The front cover of this meter box also keeps the meter plugged in. All heights are from the meter's axis, depths from the cover's front face.

- Meter: rim 176 across, resting on stops 2.8 behind the front face; dome 163 across. The cover goes on and off over the dome.
- Box sides: 210.4 apart outside over their front 15, and 216 behind that. Their edges end 1.8 behind the front face.
- Roof lip: its inner face is 3.4 in front of the cover and its lower edge 177 up. The cover's top hooks behind it and must come free when the foot is swung forward and the top lowered by 7.
- Keeper plate: 28 wide, central, projecting forward, its top face 187.9 below the axis. The cover rests on it.
- Latch rivet: 3.9 shank, 30.5 right, 180.5 down.

It stands outdoors, sheds rain and is handled by fitters. Yearly need: 20,000.

Keeping the meter in means lapping its rim while passing its dome. An opening of 168 does both: 4 of lap on the rim, 2.5 of room round the dome.

The edge of the opening is a drawn ring raised 10.5. It leaves 11.7 between its underside and the meter's stops for the rim, and stiffens the large flat sheet. Its wall slopes at 62 degrees with 3.2 radii, so that 1.6 galvanised steel draws without tearing. The opening is pierced after the draw, which would otherwise pull it out of round.

The side flanges are 14 deep and lap over the stepped box sides, flush with the rest at 216 wide. Rain runs past the joint.

The top edge ends 183.5 above the axis, so 6.5 sits behind the roof lip, less than the 7 of drop. Upright, the dome would stop the cover after 2.5. Tilted 13 degrees, foot forward, the opening still gives the 163 dome 163.3 of height, and the top can drop the 7. At the foot, a notch 29 wide and 1.8 high straddles the keeper; it carries the cover's weight and locates it sideways. A 4.1 hole takes the latch rivet.

The part in build123d (millimetres):

```python
"""Cover."""

from math import cos, radians, sin
from build123d import *

WIDTH = 216
T, BEND = 1.6, 1.6
CORNER = T + BEND
METER_Z, OPENING = 189.5, 168
COVER_H = 373
COVER_FLANGE = 14
COVER_PLAY = 0.2
RING_H, RING_LAND, RING_SLOPE, RING_BEND = 10.5, 3, 62, 3.2
PIVOT = (30.5, 9)
KEEPER_W = 28
RIVET_HOLE = 4.1
FOLD = (90, BEND)
RING_WALL = (RING_H - (2 * RING_BEND + T) * (1 - cos(radians(RING_SLOPE)))) / sin(radians(RING_SLOPE))
RING_RUN = [RING_LAND, (-RING_SLOPE, RING_BEND), RING_WALL, (RING_SLOPE, RING_BEND), 1]


def strip(run, t, start, heading=0):
    """The section of a strip whose middle line follows a run."""
    with BuildSketch() as section:
        with BuildLine():
            at, way = Vector(start), Vector(1, 0).rotate(Axis.Z, heading)
            for step in run:
                edge = JernArc(at, way, step[1] + t / 2, step[0]) if isinstance(step, tuple) else Line(at, at + way * step)
                at, way = edge @ 1, edge % 1
        trace(line_width=t)
    return section.sketch


def both_ways(run, t):
    """A section that runs to the right and to the left from the origin, its underside on the X axis."""
    with BuildSketch() as section:
        add(strip(run, t, (0, t / 2)))
        add(strip([(-s[0], s[1]) if isinstance(s, tuple) else s for s in run], t, (0, t / 2), 180))
    return section.sketch


def u_run(width, height):
    """Half a U of enclosure sheet, by its outside sizes."""
    return [width / 2 - CORNER, FOLD, height - CORNER]


ring = strip(RING_RUN, T, (OPENING / 2, RING_H - T / 2))
with BuildPart() as cover:
    with BuildSketch(Plane.XZ.offset(METER_Z)):
        add(both_ways(u_run(WIDTH, COVER_FLANGE), T), rotation=180)
    extrude(amount=-COVER_H)
    Hole(ring.bounding_box().max.X - 0.5)
    revolve(Plane.XZ * ring)
    with Locations((0, -METER_Z)):  # this notch straddles the keeper, and settles on it
        Box(KEEPER_W + 1, 2 * (T + COVER_PLAY), 4 * T, mode=Mode.SUBTRACT)
    with Locations((PIVOT[0], PIVOT[1] - METER_Z)):
        Hole(RIVET_HOLE / 2)

result = cover.part
```
